Two 3 mm plates, with their inner faces 22 mm apart, form the lower leg of a rover, and this part keeps them from sliding past each other when the wheel pushes sideways with up to 30 N. Measured from the knee axis, it stands across the gap 14 mm ahead of the leg's centre line, somewhere between 25 and 170 mm down; spacers lie on the centre line at 92 and 132 mm. The plates may be given openings to suit, but nothing may stand out beyond their outer faces, because a wheel and a servo lie there. Six are needed a year.

Spacers alone leave the two plates a ladder, which racks sideways. A flat web between them takes that shear directly.

It is laser-cut from 2 mm 6061, 94 mm long and 21.7 wide, so 0.15 mm stays free on each side and the spacers, not the web, set the gap. Two 10 mm tabs on each edge, 54 mm apart, pass through slots in the plates and end flush with their outer faces. The plates trap the web as they are screwed together, so it needs no fasteners of its own.

A side push of 30 N loads a tab along the leg with about 30 x 54 / 25 = 65 N. On the 2 x 2.5 mm that bears inside its rounded corner, that is 13 MPa. With so little stress, two slots of 12 x 39 mm can be cut out of the middle, leaving strips nearly 5 mm wide.

The part in FreeCAD (millimetres):

```python
"""Shin web."""

import FreeCAD as App
import Part
from FreeCAD import Vector

PLATE = 3
SHIN_GAP = 22
SHIN_X = SHIN_GAP / 2 + PLATE
WEB_T = 2
WEB_Z = (-46, -140)
WEB_TABS = (-62, -116)
TAB = 10


def panel(x0, x1, y0, y1, r):
    box = Part.makeBox(x1 - x0, y1 - y0, WEB_T, Vector(x0, y0, 0))
    corners = [e for e in box.Edges if abs(e.CenterOfMass.z - WEB_T / 2) < 1e-6]
    return box.makeFillet(r, corners)


def lobes(a, b, r):
    """Two circles and the tangents between them."""
    u = (b - a).normalize() * r
    right = Vector(u.y, -u.x, 0)
    wire = Part.Wire([
        Part.LineSegment(a + right, b + right).toShape(),
        Part.Arc(b + right, b + u, b - right).toShape(),
        Part.LineSegment(b - right, a - right).toShape(),
        Part.Arc(a - right, a - u, a + right).toShape(),
    ])
    return Part.Face(wire).extrude(Vector(0, 0, WEB_T))


half = SHIN_GAP / 2 - 0.15
web = panel(-half, half, WEB_Z[1], WEB_Z[0], 1)
web = web.multiFuse([panel(-SHIN_X, SHIN_X, z - TAB / 2, z + TAB / 2, 0.5) for z in WEB_TABS]).removeSplitter()
for z in (WEB_Z[0] - 11, WEB_Z[1] + 38):
    web = web.cut(lobes(Vector(0, z, 0), Vector(0, z - 27, 0), 6))

result = web
Part.show(result)
```
